- Closes the underside of a 4 kg inspection drone. Datum: middle of the frame underside's front edge; x across, y back, z down.
- Frame: flat, to y 152. Four bosses 2.8 mm high at x ±28, y 46.6 and 70.6, piloted for 2.9 mm screws.
- Flanks: inner faces at x ±50.5; 2.9 mm screws enter at y 50.6 and 96.6, z 5.6.
- A camera swings in front: stay behind the lines from (±24, 21.6) to (±47.5, 0).
- Two rear legs, 23 mm across, at x ±38, y 143.6, z 6.8, leaning back 37°; each has a 6 mm spigot and one screw.
- Holds two 10 mm cameras, a ranger in two 7 mm modules and three 11 mm lamps, looking down; they need 12.4 mm behind their flanges.
- Arms open: floor at z 60 near y 33, not to be touched. Folded: the nose rests on this part and the rear legs at y 167, z 50; the camera's underside is at y -85, z 12.
- 40 N on any support; rain; 20,000 a year.

The part is a shallow tray with many bosses, so I mould it in PA6-GF30 with 1.8 mm walls, 2.4 mm at the tail, and 1° of draft. Its floor lies 13.6 mm below the frame, 1.2 mm more than the sensors and their leads need.

Two hollow feet grow from the front corners to z 44.6. With the arms open they clear the floor by 15 mm. Folded, they and the rear legs keep the level camera more than 25 mm up. A foot's tip has about 78 mm² of wall, so 40 N gives 0.5 MPa. Each tip is a low point and has a 2 mm drain. But with the arms open the drone stands 4° nose up, so water on the tray's floor runs to the tail, where without a way out it would stand up to 6 mm deep before it spilled into the feet. So a 10 mm drain goes through the floor there, at x 0, y 127. At a 2 mm hole surface tension can hold back about 15 mm of water: in the feet, 31 mm deep, that leaves some in the tips, but at the tail it would keep the whole pool. A 6 mm hole can hold back 5 mm, of which 1.8 mm stands in the hole itself, and would leave over 3 mm at the tail; the 10 mm drain can hold back 3 mm, and leaves about 1.5 mm.

The frame screws sit in 6.2 mm wells with 2.5 mm of plastic under their heads. The tail slopes at 37°, so each leg stands square on its seat. The holes for legs and flank screws lie at an angle to the mould's pull, so they are drilled afterwards. Each camera's bore has a flat that sets its rotation.

CAD program (CadQuery, mm):

```python
"""Belly. Here z runs up, and the brief's datum lies at (0, -108.6, -102.4)."""

import math
import cadquery as cq

SIDES = (1, -1)
DRAFT = 1
TAP_CLEAR = 3.3
TAP_PILOT = 2.4
SCREW_SEAT = 2.5
SCREW_WELL = 6.2
DRAIN = 2
FLANK_IN = 50.5
FLANK_LIP = 47.5
SKIRT_Y, SKIRT_Z, SKIRT_LUG = (-58, -12), -108, (9.2, 5.8)
WALL = 1.8
FRAME_WALL = 2.4
BELLY_FILLET = WALL / 2
FRONT_Y = -108.6
FLOOR_END = 44
FLOOR_Z = -100
UNDER_Z, BELLY_Z = FLOOR_Z - FRAME_WALL, -116
BELLY_BOSS_Z = UNDER_Z - 2.8
RECESS = [(24, -87), (FLANK_LIP, FRONT_Y)]  # the hollow front of frame and belly, in which the gimbal pans and rolls
BELLY_SCREWS = [(x, y) for y in (-62, -38) for x in (28, -28)]
BELLY_RIBS = range(-20, 21, 4)
BELLY_TAIL, FOOT_Z = 26, -147
TAIL_DRAIN, TAIL_DRAIN_Y = 10, 18.4  # at the floor's low end when the drone stands nose up; wide, so that surface tension holds little back
FOOT_TOP, FOOT_TIP = (35, 50.3, -97, -63), (42.5, 49.6, -86, -66)
REAR_LEG_X = 38
REAR_LEG_SPIGOT = (6, 1.5)
SENSOR_FLAT = 0.6
BOND = 0.1
SENSOR_DEPTH = 3
RANGE_PITCH, RANGE_LENS, VISION_LENS = 11, 7, 10
BEACON_D = 11
DOWN_EYES, DOWN_RANGE, DOWN_LAMPS = [(0, -78), (0, -8)], (0, -64), [(0, -44), (18, -22), (-18, -22)]

LEG_LEAN = math.atan2(UNDER_Z - BELLY_Z, FLOOR_END - BELLY_TAIL)
LEG_SEAT_Y, LEG_SEAT_Z = (FLOOR_END + BELLY_TAIL) / 2, (UNDER_Z + BELLY_Z) / 2


def outline(points, z, grow=0.0):
    """A closed anticlockwise outline at height z through (u, v, corner radius), moved outward by grow."""
    spots = [cq.Vector(*p[:2]) for p in points]
    if sum(a.cross(b).z for a, b in zip(spots, spots[1:] + spots[:1])) < 0:
        return outline(points[::-1], z, grow)
    corners = []
    for k, spot in enumerate(spots):
        into, onward = (spot - spots[k - 1]).normalized(), (spots[(k + 1) % len(spots)] - spot).normalized()
        turn = math.atan2(into.cross(onward).z, into.dot(onward))
        out = cq.Vector((into + onward).y, -(into + onward).x).normalized()
        spot = spot + out * (grow / math.cos(turn / 2))
        radius = max(points[k][2] + math.copysign(1, turn) * grow, 0.2) if points[k][2] else 0
        reach, bulge = radius * math.tan(abs(turn) / 2), math.copysign(radius / math.cos(turn / 2) - radius, turn)
        corners.append((spot - into * reach, spot - out * bulge, spot + onward * reach))
    edges = []
    for corner, following in zip(corners, corners[1:] + corners[:1]):
        if (corner[0] - corner[2]).Length > 1e-6:
            edges.append(cq.Edge.makeThreePointArc(*corner))
        edges.append(cq.Edge.makeLine(corner[2], following[0]))
    return cq.Wire.assembleEdges(edges).moved(cq.Location((0, 0, z)))


def prism(points, start, end, draft, grow=0.0):
    """An outline drawn at start and carried to end, narrowing by the draft."""
    shrink = abs(end - start) * math.tan(math.radians(draft))
    return cq.Workplane(obj=cq.Solid.makeLoft([outline(points, start, grow), outline(points, end, grow - shrink)], True))


def span(u0, u1, v0, v1, radius=0):
    return [(u0, v0, radius), (u1, v0, radius), (u1, v1, radius), (u0, v1, radius)]


def pad(width, height, radius=0, centre=(0, 0)):
    return span(centre[0] - width / 2, centre[0] + width / 2, centre[1] - height / 2, centre[1] + height / 2, radius)


def both(half):
    """An outline from its half at +u."""
    return [*half, *((-p[0], *p[1:]) for p in half[::-1])]


def leg_seat(x=0, side=1):
    """The plane of the sloping tail, facing into the belly or, with side -1, out of it."""
    return cq.Plane(origin=(x, LEG_SEAT_Y, LEG_SEAT_Z), xDir=(1, 0, 0), normal=(0, -side * math.sin(LEG_LEAN), side * math.cos(LEG_LEAN)))


def behind_tail(inset):
    """All that lies behind the sloping tail, from inset within it."""
    return cq.Workplane(leg_seat()).workplane(offset=inset).rect(120, 80).extrude(-40 - inset)


def drill_hole(d, depth, plane):
    """A blind hole against the plane's normal, ending in the drill's point."""
    drill = (
        cq.Workplane("XZ")
        .polyline([(0, 3), (d / 2, 3), (d / 2, -depth), (0, -depth - 0.3 * d)])
        .close()
        .revolve(360, (0, 0, 0), (0, 1, 0))
    )
    return cq.Workplane(obj=drill.val().moved(cq.Location(plane)))


def belly_skin(wall=0.0):
    """The belly tray with its two front feet; with a wall, the room inside."""
    top, tail = UNDER_Z + bool(wall), FRAME_WALL if wall else 0
    corner = wall + BELLY_FILLET + 0.5 if wall else 2.5
    plan = both([(FLANK_IN, FLOOR_END + 30, corner), (FLANK_IN, FRONT_Y - 2.8, corner), (*RECESS[0], 3)])
    tray = prism(plan, top, BELLY_Z + wall, DRAFT, -wall).cut(behind_tail(tail))
    if wall:
        low = BELLY_Z + wall + 0.1
        tray = (
            tray.edges()
            .filter(lambda e: e.BoundingBox().zmin < low and (e.Center().y > 0 or e.Center().z < low))
            .fillet(BELLY_FILLET)
        )
    for s in SIDES:
        rows = [(BELLY_Z + 2.5, FOOT_TOP), (FOOT_Z + wall, FOOT_TIP)]
        foot = cq.Workplane(obj=cq.Solid.makeLoft(
            [outline(span(s * x0, s * (x1 - 0.1), y0, y1, 3), z, -wall) for z, (x0, x1, y0, y1) in rows], True))
        if wall:
            foot = foot.faces("<Z").edges().fillet(BELLY_FILLET)
        tray = tray.union(foot)
    return tray


belly = belly_skin()
for x in BELLY_RIBS:
    belly = belly.union(prism(pad(1.6, 2.4, 0.5, (x, RECESS[0][1] + 0.5)), UNDER_Z, BELLY_Z + 3, DRAFT))
belly = belly.cut(belly_skin(WALL))

# Screw bosses
boss, floor = SCREW_WELL / 2 + 1.7, BELLY_Z + WALL
foot = boss + (BELLY_BOSS_Z - floor) * math.tan(math.radians(DRAFT))
screw_boss = (
    cq.Workplane("XZ")
    .polyline([(0, BELLY_BOSS_Z), (boss, BELLY_BOSS_Z), (foot, floor), (foot + 1.2, floor), (foot + 1.2, BELLY_Z + 1), (0, BELLY_Z + 1)])
    .close()
    .revolve(360, (0, 0, 0), (0, 1, 0))
    .edges(cq.selectors.RadiusNthSelector(1))
    .fillet(BELLY_FILLET)
)
for x, y in BELLY_SCREWS:
    belly = belly.union(screw_boss.translate((x, y, 0)))

# Lugs for the screws of the flanks and of the rear legs
deep, wide = SKIRT_LUG
for s in SIDES:
    for y in SKIRT_Y:
        lug = span(s * (FLANK_IN - deep), s * (FLANK_IN - 1), y - wide / 2, y + wide / 2)
        belly = belly.union(prism(lug, SKIRT_Z + wide / 2, BELLY_Z + 1, -DRAFT))
    leg_lug = prism(pad(wide, 11, 1, (s * REAR_LEG_X, BELLY_TAIL + 7)), UNDER_Z, BELLY_Z + 1, -DRAFT)
    belly = belly.union(leg_lug.cut(behind_tail(FRAME_WALL / 2)))

# Bores for the sensors and lamps that look down; the eyes have a flat
eye_d = VISION_LENS + 2 * BOND
eye_bore = (
    cq.Workplane("XY", origin=(0, 0, BELLY_Z))
    .circle(eye_d / 2)
    .extrude(SENSOR_DEPTH)
    .intersect(cq.Workplane("XY", origin=(0, -SENSOR_FLAT, BELLY_Z)).rect(2 * eye_d, eye_d).extrude(SENSOR_DEPTH))
)
for x, y in DOWN_EYES:
    belly = belly.cut(eye_bore.translate((x, y, 0)))
range_lenses = [(DOWN_RANGE[0] + k, DOWN_RANGE[1]) for k in (-RANGE_PITCH / 2, RANGE_PITCH / 2)]
for spots, d in ((range_lenses, RANGE_LENS), (DOWN_LAMPS, BEACON_D)):
    belly = belly.cut(
        cq.Workplane("XY", origin=(0, 0, BELLY_Z)).pushPoints(spots).circle(d / 2 + BOND).extrude(SENSOR_DEPTH)
    )

# Screw wells and clearance holes
well = BELLY_BOSS_Z - SCREW_SEAT - (BELLY_Z - 1)
belly = belly.cut(
    cq.Workplane("XY", origin=(0, 0, BELLY_Z - 1))
    .pushPoints(BELLY_SCREWS)
    .circle(SCREW_WELL / 2 + well * math.tan(math.radians(DRAFT)))
    .extrude(well, taper=DRAFT)
)
belly = belly.cut(
    cq.Workplane("XY", origin=(0, 0, BELLY_Z)).pushPoints(BELLY_SCREWS).circle(TAP_CLEAR / 2).extrude(UNDER_Z - BELLY_Z)
)

# Drains
belly = belly.cut(
    cq.Workplane("XY", origin=(0, 0, FOOT_Z))
    .pushPoints([(s * sum(FOOT_TIP[:2]) / 2, sum(FOOT_TIP[2:]) / 2) for s in SIDES])
    .circle(DRAIN / 2)
    .extrude(WALL)
)
belly = belly.cut(
    cq.Workplane("XY", origin=(0, TAIL_DRAIN_Y, BELLY_Z - 1)).circle(TAIL_DRAIN / 2).extrude(WALL + 2)
)

# Pilot holes for the flanks and the rear legs, and the seats of the legs' spigots
for s in SIDES:
    for y in SKIRT_Y:
        flank = cq.Plane(origin=(s * FLANK_IN, y, SKIRT_Z), xDir=(0, 1, 0), normal=(s, 0, 0))
        belly = belly.cut(drill_hole(TAP_PILOT, 10, flank))
    for d, depth in ((TAP_PILOT, 10), (REAR_LEG_SPIGOT[0], REAR_LEG_SPIGOT[1] + 0.1)):
        belly = belly.cut(drill_hole(d, depth, leg_seat(s * REAR_LEG_X, -1)))

result = belly
```
